- Closes the rear of a pump's base, over heater and wiring, and carries two cable fittings.
- Datum: pump axis and floor. Angles run anticlockwise from the front, seen from above.
- The base has two rims of radius 175, at z 89–109 and 151–171; between them it is recessed to radius 140.
- M4 taps in the rims: at 111, 142, 218 and 249°, each at z = 98 and 165.
- A water valve mounts outside, by two M4 screws through to the base: 190.6°, z = 156 and 166.
- An M12 cable gland goes at 197° and an M12 panel plug at 235°, both at z = 130.
- Neighbouring covers meet it at 105° and 255°. Pieces above and below stand out to radius 176 or more, from z = 171 and up to z = 89.
- Wiped clean; indoors. It comes off for service.
- 500 a year.

The base already offers two round rims, so a plain rolled sheet is enough, with no flanges or frame. It is 304, 0.8 mm thick, rolled to an inside radius of 175 and polished. Its outside, at 175.8, stays just within the pieces above and below.

The sheet runs from z = 89.5 to 170.5, and stops 0.5 mm short of each neighbouring cover's line. These gaps let it go on and off without rubbing. Flat, it measures about 458 × 81 mm.

All twelve holes are laser cut before rolling. Eight of 4.5 mm take the cover's own screws, and two more let the valve's screws through, so the base and not the thin sheet carries the valve. Two of 12.3 mm take the gland and the plug. They sit over the recess, where there is room behind for lock nuts and cables.

CAD program (build123d, mm):

```python
"""Rear cover."""

from collections import namedtuple
from math import asin, atan, degrees, hypot
from build123d import *

CLEAR = {3: 3.4, 4: 4.5, 5: 5.5, 6: 6.6, 8: 9, 10: 11, 12: 13}
DECK_Z = 89
JOINT_Z = 171
DECK_R = 175
BASE_HEATER_Z = 134
SERVICE_A = 280
PLATE_R = 123
TUBE_STUB = 26
PLATE_PORTS = (180, 180)
PLATE_OFFSET = 19
UNION_GRIP = 10
UNION_L = 34
ELBOW_REACH = 16
VALVE_Z = 161
VALVE_ASIDE = 16
VALVE_ROWS = (-5, 5)
RISER_Y = PLATE_R + TUBE_STUB + UNION_L - UNION_GRIP + ELBOW_REACH
RISER_R = hypot(PLATE_OFFSET, RISER_Y)
VALVE_A = PLATE_PORTS[1] + degrees(atan(PLATE_OFFSET / RISER_Y) + asin(VALVE_ASIDE / RISER_R))
SKIRT_T, SKIRT_GAP, SKIRT_ROWS, PANEL_ROWS = 0.8, 0.5, (98, 165), (105, 166)
Sheet = namedtuple("Sheet", "start end screws")
FRONT_COVER = Sheet(-60, 105, [(a, z) for a in (-38.5, 38.5, 99) for z in SKIRT_ROWS])
REAR_COVER = Sheet(105, 255, [(a, z) for a in (111, 142, 218, 249) for z in SKIRT_ROWS])
SIDE_PANEL = Sheet(255, 300, [(a, z) for a in (263, 292) for z in PANEL_ROWS])
SKIRT_SCREWS = FRONT_COVER.screws + REAR_COVER.screws + SIDE_PANEL.screws
VALVE_SCREWS = [(VALVE_A, VALVE_Z + row) for row in VALVE_ROWS]  # through the rear cover
SKIRT_M = 4
CORD_NOTCH_W = 6
CORD_NOTCH_Z = (102, 120)
PLUG_WINDOW = 24
GLAND_A = 197
CONTROL_A = 235
PANEL_Z = 130
PANEL_M = 12


def radial(a, r, z):
    """A place whose z points away from the axis and whose y points up."""
    return Rot(0, 0, a) * Pos(0, -r, z) * Rot(90, 0, 0)


def section(outside, inside=None):
    """The half section of a turned piece, solid if it has no inside profile."""
    points = outside + (inside or [(0, outside[0][1]), (0, outside[-1][1])])[::-1]
    with BuildSketch() as sketch:
        with BuildLine():
            Polyline([p[:2] for p in points], close=True)
        make_face()
        for r, z, radius in [p for p in points if len(p) == 3]:
            fillet(sketch.vertices().sort_by_distance((r, z, 0))[0], radius)
    return Plane.XZ * sketch.sketch.face()


def straight(r, z0, z1):
    return [(r, z0), (r, z1)]


def make_shell(r, thickness, start, end, z0, z1):
    """A rolled sheet with the inside radius r."""
    with BuildPart() as shell:
        revolve(Rot(0, 0, start - 90) * section(straight(r + thickness, z0, z1), straight(r, z0, z1)), Axis.Z, end - start)
    return shell.part


SKIRT_Z, SEAM = (DECK_Z + SKIRT_GAP, JOINT_Z - SKIRT_GAP), degrees(SKIRT_GAP / DECK_R)


def skirt_holes(sheet):
    """Angle, height and diameter of the holes for screws, plugs and the gland."""
    holes = [(a, z, CLEAR[SKIRT_M]) for a, z in SKIRT_SCREWS + VALVE_SCREWS] + [(SERVICE_A, BASE_HEATER_Z, PLUG_WINDOW)]
    holes += [(a, PANEL_Z, PANEL_M + 0.3) for a in (GLAND_A, CONTROL_A)]
    return [hole for hole in holes if sheet.start < hole[0] < sheet.end]


sheet = REAR_COVER

with BuildPart() as skirt:
    add(make_shell(DECK_R, SKIRT_T, sheet.start + SEAM, sheet.end - SEAM, *SKIRT_Z))
    for a, z, d in skirt_holes(sheet):
        with Locations(radial(a, DECK_R, z)):
            Cylinder(d / 2, 4 * SKIRT_T, mode=Mode.SUBTRACT)
    if sheet is SIDE_PANEL:  # a spare way in for a lead; the pump's own go to the rear cover
        add(make_shell(DECK_R - 1, 3, sheet.end - SEAM - degrees(CORD_NOTCH_W / DECK_R), sheet.end, *CORD_NOTCH_Z), mode=Mode.SUBTRACT)

result = skirt.part
```
